Job: tie the two uprights of a welding head at the rear, and carry the weld terminals and the gas manifold. 30 a year; dry nitrogen.

Datum: midway between the uprights, at the height of their lower screws.

- Uprights: inner faces 370 mm apart. Each has M5 screws at heights 0 and 26. This plate helps to set their distance.
- Terminal box, behind: two M5 screws at ±18 across, height 4, reaching in 9.5 mm.
- Gas manifold, in front: two M3 screws in the middle, heights -3.5 and 11.5, reaching in 6 mm. It covers the box's screws.
- Two 10 mm weld leads cross from front to rear at ±41. Their clips, 14.6 mm high, sit at height 16, with M5 screws at ±28.
- A hose saddle in front: M3, 120 to the left, height 4.

The hood's curved roof comes down to height 37.8 at the rear. A stalled slide drive can load the plate lengthwise with 360 N.

The plate is a 370 mm tie between the uprights, 13 mm thick and 44 mm high at its ends. That height takes two M5 screws 26 mm apart, which resist twisting better than one. It is milled from 6061-T6 and black anodised; the length between its ends sets the uprights' distance.

A cut-out 120 mm wide and 20 mm deep forms a sill for the weld leads. On the plate's full height, 36 above the datum, a 14.6 mm clip would reach 51 and hit the hood. On the sill it ends at 31.

The sill is 24 mm high. Where a terminal-box screw passes, 19 × 13 = 247 mm² remains, so 360 N gives only 1.5 MPa of direct tension.

The box's threads go right through, but its screws end 3.5 mm short of the front, so the manifold can lie flat over them. The manifold's own threads are blind, 8 mm deep. The corners of the cut-out have a 6.5 mm radius for the milling cutter.

The part in FreeCAD (millimetres):

```python
"""Back plate. The origin is the middle of its underside, 8 mm below the brief's datum; y points to the rear."""

import FreeCAD as App
import Part
from FreeCAD import Vector

SPAN = 396
UPRIGHT_T = 13
UPRIGHT_X = SPAN / 2
INNER_X = UPRIGHT_X - UPRIGHT_T
BACK_Z = 364
BACK_H = 44
BACK_BOLTS = (8, 34)
SILL_W = 120
SILL_Z = 388
LEAD_X = 41
TERMINAL_Z = 336
BOX_BOLTS = 36
BOX_BOLT_Z = 376
P_CLIP_REACH = 13
MANIFOLD_Z = 376
MANIFOLD_BOLTS = 15
PITCH = {3: 0.5, 4: 0.7, 5: 0.8, 6: 1, 8: 1.25}
X, Y, Z = Vector(1, 0, 0), Vector(0, 1, 0), Vector(0, 0, 1)

MANIFOLD_HOLES = [(0, k * MANIFOLD_BOLTS / 2) for k in (-1, 1)]
BOX_HOLES = [(k * BOX_BOLTS / 2, BOX_BOLT_Z - TERMINAL_Z) for k in (-1, 1)]
MOUNTS = {  # the hose saddle: its screw's place, the way out of the face, and the way the saddle points from its screw
    "back plate": {"hose end": ((-120, -UPRIGHT_T / 2, MANIFOLD_Z - BACK_Z), -Y, X)}}


def slab(w, d, h, at=(0, 0, 0)):
    """A rectangle round at, extruded upward."""
    return Part.makeBox(w, d, h, Vector(*at) - Vector(w / 2, d / 2, 0))


def drill(shape, places, way, d, deep):
    return shape.cut([Part.makeCylinder(d / 2, deep, Vector(*p), way) for p in places])


def tap(shape, places, way, m, deep):
    """Blind threads, with the core hole two pitches deeper."""
    shape = drill(shape, places, way, m, deep)
    return drill(shape, places, way, m - PITCH[m], deep + 2 * PITCH[m])


def tap_through(shape, places, way, m, thick):
    return drill(shape, places, way, m, thick)


def mount_holes(shape, piece):
    for at, out, _ in MOUNTS[piece].values():
        shape = tap(shape, [at], -out, 3, 6)
    return shape


sill, front = SILL_Z - BACK_Z, -UPRIGHT_T / 2
plate = slab(2 * INNER_X, UPRIGHT_T, BACK_H)
notch = slab(SILL_W, 2 * UPRIGHT_T, 2 * (BACK_H - sill), (0, 0, sill))
notch = notch.makeFillet(6.5, [e for e in notch.Edges if e.BoundBox.YLength > UPRIGHT_T])
plate = plate.cut(notch)
plate = tap(plate, [(k * (LEAD_X - P_CLIP_REACH), 0, sill) for k in (-1, 1)], -Z, 5, 9)
plate = tap_through(plate, [(x, front, BOX_BOLT_Z - BACK_Z) for x, _ in BOX_HOLES], Y, 5, UPRIGHT_T)
plate = tap(plate, [(x, front, MANIFOLD_Z - BACK_Z + z) for x, z in MANIFOLD_HOLES], Y, 3, 8)
plate = mount_holes(plate, "back plate")
for k in (-1, 1):
    plate = tap(plate, [(k * INNER_X, 0, z) for z in BACK_BOLTS], X * -k, 5, 15)

result = plate
Part.show(result)
```
